A small roller runs on the seabed beside the lower edge of a trawl net, and this part hangs it from a pivot. When the trawl hangs in a test tank with that edge near the top of its travel, the pivot is 218 mm above the bottom and the roller, 65 mm in diameter, must just touch. The pivot's plastic bush needs a 20 mm hole; the roller's pin has a 12 mm shank 7.5 mm long, with an M10 nut. Two more 65 mm discs bolt on with M8 screws, 46 and 118 mm below the pivot. The roller's middle runs 17.5 mm to one side of the part's middle and may press up with 300 N. Salt water and grit wear off any coating; two a year.

Since grit would strip paint or zinc, the part is bare 316 stainless. All the holes lie in one plane, so it is a flat strip, laser-cut, with the two pin holes reamed afterwards.

The pivot height less the roller's radius, 218.4 - 32.5, sets the holes 186 mm apart. The strip is 20 mm wide and 8 mm thick, with ends rounded to a 15 mm radius. That leaves 5 mm of metal round the 20 mm bush hole, and the plate is just thicker than the pin's shank is long, so the nut clamps it.

The roller sits to one side, so 300 N bends the strip sideways by 5.3 N m. The weakest place is across the bush's hole, where 10 mm of width remains: 5,250 / 107 = 49 MPa. Tumbling takes off the sharp edges that would cut the net.

CAD program (CadQuery, mm):

```python
"""Hanger. The pivot's middle is the origin, the strip runs down along -Y, and its faces are z = 0 and z = 8; the roller goes on the face at z = 8."""

import math
import cadquery as cq

SOLE_Z = 65
BAR_T = 6
EYE_R = 30
EYE_LEG = 24
ARM_TIP_R = 15
PIN_SHANK = (12, 7.5)
FOOT_RISE = 14
FOOT_START = 140
HANGER_RUN = 340
HANGER_W = 20
HANGER_T = 8
DISC_DROPS = (46, 118)
HANGER_BUSH = (30, 25, 20)                      # flange, its length, spigot: the spigot sits in the pivot hole, and the flange holds the hanger clear of the gear beside it
DISC_D = 65
CLEARANCE = {3: 3.4, 4: 4.5, 5: 5.5, 6: 6.6, 8: 9, 10: 11}


def sin(angle):
    return math.sin(math.radians(angle))


HEEL_Z = SOLE_Z + BAR_T + EYE_LEG + EYE_R * sin(FOOT_RISE)      # where the ropes that tie the net's lower edge to the frame begin; here z is the height above the tank's bottom
HANGER_TOP_Z = HEEL_Z + (FOOT_START + HANGER_RUN) * sin(FOOT_RISE)
HANGER_L = HANGER_TOP_Z - DISC_D / 2

hanger = (
    cq.Workplane("XY")
    .moveTo(0, -HANGER_L / 2)
    .rect(HANGER_W, HANGER_L)
    .extrude(HANGER_T)
    .pushPoints([(0, 0), (0, -HANGER_L)])
    .circle(ARM_TIP_R)
    .extrude(HANGER_T)
    .faces(">Z")
    .workplane(origin=(0, 0, HANGER_T))
    .pushPoints([(0, -drop) for drop in DISC_DROPS])
    .hole(CLEARANCE[8])
    .pushPoints([(0, 0)])
    .hole(HANGER_BUSH[2])
    .pushPoints([(0, -HANGER_L)])
    .hole(PIN_SHANK[0])
)

result = hanger
```
